Between a clarinet's mouthpiece and its body sits a short section that the player draws out a little to lower the pitch.

Requirements, with heights from its lower face:
- The upper face, on which the mouthpiece stops, is at 65 mm.
- Top: a socket for the standard mouthpiece, 22.2 mm across and at least 17 mm deep.
- Bottom: a corked tenon enters, 23 mm across its plain lips and 19 mm long. It swells by up to 0.14 mm in use.
- The bore is 15 mm at both neighbours.
- Two reinforcing rings are pressed on the outside: 29 mm bore by 7.5 mm long at the bottom, 25.5 mm by 6.5 mm at the top.
- Wet fingers must be able to grip and twist it.
- Yearly need: 4,000.

Both ends are sockets, so most of this piece is decided by what goes into it. The freedom is in the material and the outside. I turn it from rosewood, grain along the axis, and lacquer the outside only.

The lower socket is 23.2 mm across and 19.3 mm deep, which leaves 0.2 mm for a tenon that swells 0.14 mm. The upper one is 22.2 mm by 17.5 mm. Between them 28.2 mm of plain 15 mm bore carries on from both neighbours without a step.

The ring lands are 29.08 and 25.58 mm, for a 0.08 mm press. Wood that dries by as much as the tenon swells, 0.6%, shrinks 0.15 mm or more there, so the rings are pressed on in shellac, which keeps them when the press is gone. At the top the land leaves only 1.7 mm of wood round the mouthpiece. Each ring closes the socket under it by about its press, which at the bottom would leave 0.12 mm for the tenon's 0.14 mm, so both sockets are finished after their rings are on. The outside bellies to about 32.5 mm, some 18 mm up, and falls to 27.4 mm below the top ring. The hand then has a swell to pull and twist against.

The part in OpenSCAD (millimetres):

```openscad
/* Barrel. */

$fn = 96;

BARREL_Y = 535;
LENGTH = 600;
BARREL_LENGTH = LENGTH - BARREL_Y;
TOP_BORE_D = 15;
// socket for the standard B-flat mouthpiece tenon
MOUTHPIECE_D = 22.2;
MOUTHPIECE_DEPTH = 17.5;
TOP_TENON_D = 23;
TOP_TENON_LENGTH = 19;
SOCKET_PLAY = 0.2;
SOCKET_GAP = 0.3;
BARREL_RING_BORE = 29;
BARREL_RING_LENGTH = 7.5;
TOP_RING_BORE = 25.5;
TOP_RING_LENGTH = 6.5;
FERRULE_PRESS = 0.08;
ARC_STEPS = 16;

function reverse(points) = [for (i = [len(points) - 1 : -1 : 0]) points[i]];

// From a to b, bulging to the right of the way; a itself is left out.
function arc(a, b, r) =
    let (
        chord = b - a,
        half = norm(chord) / 2,
        right = [chord.y, -chord.x] / norm(chord),
        centre = (a + b) / 2 - right * sqrt(r * r - half * half),
        start = atan2(a.y - centre.y, a.x - centre.x),
        sweep = 2 * asin(half / r)
    )
    [
        for (i = [1 : ARC_STEPS - 1])
            let (t = start + sweep * i / ARC_STEPS)
            centre + r * [cos(t), sin(t)],
        b
    ];

// From the socket's mouth to its floor.
function socket_profile(d, depth, mouth, way) = [
    [d / 2 + 0.4, mouth],
    [d / 2, mouth + way * 0.4],
    [d / 2, mouth + way * depth]
];

function socket_for(tenon_d, tenon_length, mouth, way) =
    socket_profile(tenon_d + SOCKET_PLAY, tenon_length + SOCKET_GAP, mouth, way);

function ring_seat(bore, length, end, way) =
    let (r = (bore + FERRULE_PRESS) / 2)
    [[r - 0.3, end], [r, end + way * 0.8], [r, end + way * length]];

BELLY_START = [15.5, BARREL_RING_LENGTH];
BELLY = [16, 24];
BELLY_END = [13.7, BARREL_LENGTH - TOP_RING_LENGTH];

BARREL_OUTSIDE = concat(
    ring_seat(BARREL_RING_BORE, BARREL_RING_LENGTH, 0, 1),
    [BELLY_START],
    arc(BELLY_START, BELLY, 75),
    arc(BELLY, BELLY_END, 600),
    reverse(ring_seat(TOP_RING_BORE, TOP_RING_LENGTH, BARREL_LENGTH, -1))
);
BARREL_SOCKET = concat(
    socket_for(TOP_TENON_D, TOP_TENON_LENGTH, 0, 1),
    [[TOP_BORE_D / 2, TOP_TENON_LENGTH + SOCKET_GAP]]
);
MOUTHPIECE_SOCKET = concat(
    socket_profile(MOUTHPIECE_D, MOUTHPIECE_DEPTH, BARREL_LENGTH, -1),
    [[TOP_BORE_D / 2, BARREL_LENGTH - MOUTHPIECE_DEPTH]]
);

module barrel() {
    rotate([-90, 0, 0])
        rotate_extrude()
            polygon(concat(BARREL_OUTSIDE, MOUTHPIECE_SOCKET, reverse(BARREL_SOCKET)));
}

barrel();
```
